At the loading end of a quartz tube furnace, two O-rings grip the tube inside a gland. This part is the gland's inner half. The datum is its outer face, on which the gland's body stops, metal to metal.

- Tube: 50 mm across, no steel within 0.4 mm of it.
- Inner O-ring: 49 mm bore, 5 mm cord, its plane 23 mm in from the datum. A spacer ring, 60.3 mm outside, presses it with a 45° cone. Drawn up, it must be squeezed by 20%; with the screws slack, both rings must lie free.
- Body: a nose of 60.3 mm enters from the datum face. Three M5 screws on an 87 mm circle, one of them lowest, draw it up.
- Saddle: a 3 mm plate with a cradle of 33 mm radius. Its face lies 5 mm behind the datum, and the lowest screw runs on through it to a nut. It takes 150 N from above.
- Up to 150 °C. 300 a year.

Squeeze on the rings should depend on turned sizes and not on how hard someone tightens three screws. The sleeve is therefore turned from 304 stainless, with its outer face as the stop.

Its bore is 60.5 mm. A ring on the tube is about 60 mm across, so it lies free until the body is drawn up. At the bottom a 45° cone narrows to 51.5 mm. With the spacer's cone it makes a right-angled seat, 9.6 mm wide on the tube. The largest circle in that seat is 9.6 × (√2 − 1) = 4.0 mm, so the 5 mm cord is squeezed by 20%.

The 51.5 mm bore stays 0.75 mm off the quartz. The outside is 66 mm to fit the cradle, which leaves a wall of 2.75 mm.

The flange is 99 mm across and 5 mm thick, with three M5 threads right through it. The lowest screw can thus clamp the gland and still reach its nut behind the saddle.

The part in build123d (millimetres):

```python
"""Inlet sleeve. z runs outward from its inner face, so the datum, its outer face, is z = 29; x points down, to the lowest screw."""

import math
from build123d import *

def polar(radius, angle):
    return radius * math.cos(math.radians(angle)), radius * math.sin(math.radians(angle))


M5 = (5, 0.8)
SHEET = 1.5
TUBE_D = 50
SLEEVE_D, SLEEVE_L = 66, 29
TUBE_BORE, SEAL_BORE = 51.5, 60.5  # quick coupling for a 50 tube; with the screws slack, the rings lie free in the bore
RING_Z = (6, 21)
RING_SEAT, WEDGE_D = 9.6, 59  # drawn up, two cones make a right-angled seat, so wide on the tube, that squeezes each ring by 20%
FLANGE_T = 5
INLET_FLANGE, OUTLET_FLANGE = (99, 87), (92, 80)  # across, bolt circle
WEDGE_GAP = (RING_SEAT + TUBE_D - WEDGE_D) / 2
SLEEVE_LIP = RING_Z[0] - WEDGE_GAP
INLET_BOLTS, OUTLET_BOLTS = [[Pos(*polar(circle / 2, 120 * k)) for k in range(3)] for _, circle in (INLET_FLANGE, OUTLET_FLANGE)]


def outline(plane, *points):
    with BuildSketch(plane) as sketch:
        Polygon(*points, align=None)
    return sketch.sketch


def turned(*points):
    """Half a section through z, from (diameter, z) pairs."""
    return outline(Plane.XZ, *[(d / 2, z) for d, z in points])


def holes(places, d, reach=2 * SHEET):
    """Holes along each place's z, as far as reach to both sides."""
    with Locations(*places):
        Cylinder(d / 2, 2 * reach, mode=Mode.SUBTRACT)


def on(frame, places):
    return [frame * place for place in places]


def flange_rim(d, z):
    """The chamfered rim of a bolted flange that begins at z."""
    return (d - 1, z), (d, z + 0.5), (d, z + FLANGE_T - 0.5), (d - 1, z + FLANGE_T)


def cone(z, side, *across):
    """The inner (-1) or outer (1) flank of the seat of the ring at z, at these diameters."""
    return [(d, z + side * (RING_SEAT + TUBE_D - d) / 2) for d in across]


flange = INLET_FLANGE
bolts = INLET_BOLTS

z = SLEEVE_L - FLANGE_T
with BuildPart() as part:
    revolve(turned((TUBE_BORE + 1, 0), (SLEEVE_D - 2, 0), (SLEEVE_D, 1), (SLEEVE_D, z), *flange_rim(flange[0], z), (SEAL_BORE + 2, SLEEVE_L), (SEAL_BORE, SLEEVE_L - 2),
                   (SEAL_BORE, SLEEVE_LIP), *cone(RING_Z[0], -1, WEDGE_D, TUBE_BORE), (TUBE_BORE, 0.5)), Axis.Z)
    holes(on(Pos(0, 0, SLEEVE_L), bolts), M5[0], FLANGE_T)

result = part.part
```
